A small motor turns a robot's laser scanner through a round rubber belt. Please design the pulley on the motor.

The motor's face is the datum. Its shaft is 2 mm in diameter and 8 long, with a flat 0.3 deep from 4.1 mm to the tip. The belt is 1.5 mm thick, runs at 6 mm height, and its centreline lies at 29 mm radius on the scanner. The scanner must turn at 300 rpm and needs 3 mN m; the motor does 3,000 rpm unloaded at 5 V and stalls at 2 mN m. The belt pulls on the shaft with 0.7 N. Screw heads reach to 6.5 mm from the shaft's axis, up to 3.6 mm height, and a cover lies at 10.3 mm. The pulley must not slip or need any adjusting. One per robot, 300,000 a year.

The belt's centreline runs at 5 mm radius here, so the ratio is 29 / 5 = 5.8. The scanner's 300 rpm then takes 1,740 from the motor, and 3 mN m takes 0.52, a quarter of its stall torque. That leaves room for control.

The groove's floor is at 4.25 mm radius, half a belt's thickness further in. It is 1.2 mm wide there and opens to 2.6 at the rim, so the belt lies on the floor and doesn't wedge. The flanges reach 6 mm radius and clear the screw heads.

I mould it in acetal, which can be pressed onto a shaft without cracking. The bore is 1.96 mm, 0.04 tight, with a flat to match the shaft's. The flat carries the torque, and its end stops the pulley at the right height. Both mouths are chamfered. Split jaws in the mould form the groove.

The part in CadQuery (millimetres):

```python
"""Lidar pulley. z = 0 is the middle of the belt's groove, 6 above the motor's face; the shaft's tip points up."""

import cadquery as cq

SIDES = (1, -1)  # upper, lower
SHAFT_FLAT = 0.3
BELT_D = 1.5
MOTOR_PULLEY_R = 5


def turned(*points):
    """The solid that the section (r, z) makes about the z axis."""
    return cq.Workplane("XZ").polyline(points).close().revolve(360, (0, 0, 0), (0, 1, 0))


def lead_in(body, d, z, way, size=0.4):
    """Chamfers the mouth, at height z, of a bore that runs on up (way 1) or down (way -1)."""
    return body.cut(turned((0, z), (d / 2 + size, z), (d / 2, z + way * size), (0, z + way * size)))


def beyond_flat(shaft):
    x0, x1 = shaft / 2 - SHAFT_FLAT, shaft
    return cq.Workplane("XY").center((x0 + x1) / 2, 0).rect(x1 - x0, 2 * shaft)


floor = MOTOR_PULLEY_R - BELT_D / 2
pulley = turned(
    (0.98, -2.2), (6, -2.2), (6, -1.3), (floor, -0.6), (floor, 0.6), (6, 1.3), (6, 2.2), (0.98, 2.2)
)
pulley = pulley.union(beyond_flat(2).extrude(2.2, both=True))
for s in SIDES:
    pulley = lead_in(pulley, 1.96, s * 2.2, -s, size=SHAFT_FLAT)

result = pulley
```
